Behind the electron-multiplying glass plate of a gas analyser, this ring supports the plate and sets the voltage of its back.

Distances are measured backward from the plate's rear face.

- The plate is 15.5 mm across, 0.6 mm thick and brittle. It has 100 megohm from front to back.
- With the front at -1 kV, the back must stand at about -90 V, without another wire.
- The contact in front leaves 12.4 mm of the plate open. Cover no more than that from behind.
- An earthed wave washer, 15.6 mm outside and 12.8 mm inside, pushes the ring forward with 10 N when 0.9 mm high. It sits on a ledge at 2.4 mm.
- An insulating sleeve of 15.8 mm bore surrounds the ring.
- A collector 11 mm across reaches to within 1 mm of the plate. Stay 0.5 mm clear of it.
- Clean vacuum, bake at 200 °C.
- Quantity: 1,000 a year.

The ring can do the work of a resistor. It lies in series with the plate between -1 kV and earth, so it needs 100 × 90 / 910 = 9.9 megohm, and I take 10. No separate resistor or lead has to fit behind the plate.

Alumina gives a stiff, bakeable body, and a resistive coating carries the current from the front face to the rear. After grinding, both faces get a thin metal film that meets the coating all round. The wave washer touches only at its crests, and without the film the ring would be far from 10 megohm. The heat is only 91² / 10 megohm = 0.8 mW.

The blank is pressed and fired, then its faces are ground. A fired face can be warped, and 10 N on a warped seat would bend the 0.6 mm glass.

The outside matches the plate's 15.5 mm and has 0.15 mm per side in the sleeve. The 12.4 mm bore matches the opening in front and clears the collector by 0.7 mm. At 1.5 mm thick, the ring leaves the washer its 0.9 mm working height.

The part in CadQuery (millimetres):

```python
"""Contact ring. A 10 megohm resistor under the 100 megohm channel plate: the plate's back stands at -90 V, which drives its electrons to the collector.

z = 0 is the ring's rear face, on the washer; z runs forward, and the plate's rear face lies on z = 1.5.
"""

import cadquery as cq

MCP_D = 15.5
MCP_OPEN = 12.4
CONTACT_RING_T = 1.5

result = cq.Workplane("XY").circle(MCP_D / 2).circle(MCP_OPEN / 2).extrude(CONTACT_RING_T)
```
